A leg exoskeleton's knee turns on two crossed links, one on each side of its blocks. This part is the link on the wearer's side.

- Its two pivots are 50 mm apart.
- A lined bush, 8 x 10 x 5 mm, is pressed into each end and turns on an 8 mm steel journal.
- An acetal washer of 19 mm diameter slides on each face at both pivots. The washers must take the link's tilt before the bushes' edges do; end play is 0.04 mm.
- It is pulled with up to 1,000 N along the line of the pivots. Side loads on the leg tilt it.
- It swings at every step, half a million times in a trial, close to a sweating knee.
- 20 a year.

Tilt and wear shape this link more than pull does. At the eyes, 1,000 N over (19 - 10) x 5 mm is only 22 MPa.

The ends are 19 mm round, so each washer is backed over its whole face. The thickness is 5 mm, the bush's nominal length. Such a bush can come up to 0.25 mm longer, and would then hold the washers off the link's faces. So any bush over 4.9 mm is rubbed down to that before it is pressed in, and stands proud on neither side. Between the ends the link narrows to 16 mm, with 10 mm blends that leave no sharp corner.

I choose 420 stainless steel. It hardens, which keeps the faces smooth under the sliding washers. It resists sweat better than plain steel, but salt left under the washers can pit it, so the finished link is passivated before the bushes go in, and the knee is wiped dry after use. At 20 a year the outline is laser-cut from 6 mm sheet. Hardening leaves scale and can warp the link by more than the 0.04 mm end play allows, so both faces are then ground flat and parallel, down to 5 mm. The two 10 mm bores are ground after hardening, because a pressed bush takes the shape of its bore and the 50 mm between them sets the knee's path. A 0.4 mm chamfer on one face leads each bush in.

The model, in FreeCAD:

```python
"""Inner link."""

import math
import FreeCAD as App
import Part
from FreeCAD import Vector

LEAD = 0.4
BUSH = 10
WASHER_D = 19
LINK_T, LINK_END, LINK_WAIST, LINK_BLEND = 5, WASHER_D, 16, 10
INNER_TOP, INNER_FOOT = (-14, 10), (16, -30)  # pivots of the inner link
INNER_LINK = math.dist(INNER_TOP, INNER_FOOT)


def blend(x, sx, sy):
    """Three points of the blend arc, from the round end at x to the waist."""
    r = LINK_END / 2
    cy = LINK_WAIST / 2 + LINK_BLEND
    cx = math.sqrt((r + LINK_BLEND) ** 2 - cy**2)
    angle = math.atan2(cx, cy)
    return [
        Vector(x + sx * (cx - LINK_BLEND * math.sin(a)), sy * (cy - LINK_BLEND * math.cos(a)), 0)
        for a in (angle, angle / 2, 0)
    ]


length = INNER_LINK

a = blend(0, 1, 1)
b = blend(length, -1, 1)
c = blend(length, -1, -1)
d = blend(0, 1, -1)
bone = Part.Wire([
    Part.Arc(a[0], a[1], a[2]).toShape(),
    Part.LineSegment(a[2], b[2]).toShape(),
    Part.Arc(b[2], b[1], b[0]).toShape(),
    Part.Arc(b[0], Vector(length + LINK_END / 2, 0, 0), c[0]).toShape(),
    Part.Arc(c[0], c[1], c[2]).toShape(),
    Part.LineSegment(c[2], d[2]).toShape(),
    Part.Arc(d[2], d[1], d[0]).toShape(),
    Part.Arc(d[0], Vector(-LINK_END / 2, 0, 0), a[0]).toShape(),
])
part = Part.Face(bone).extrude(Vector(0, 0, LINK_T))

for x in (0, length):
    part = part.cut(Part.makeCylinder(BUSH / 2, LINK_T, Vector(x, 0, 0)))
    part = part.cut(Part.makeCone(BUSH / 2, BUSH / 2 + LEAD, LEAD, Vector(x, 0, LINK_T - LEAD)))

result = part
Part.show(result)
```
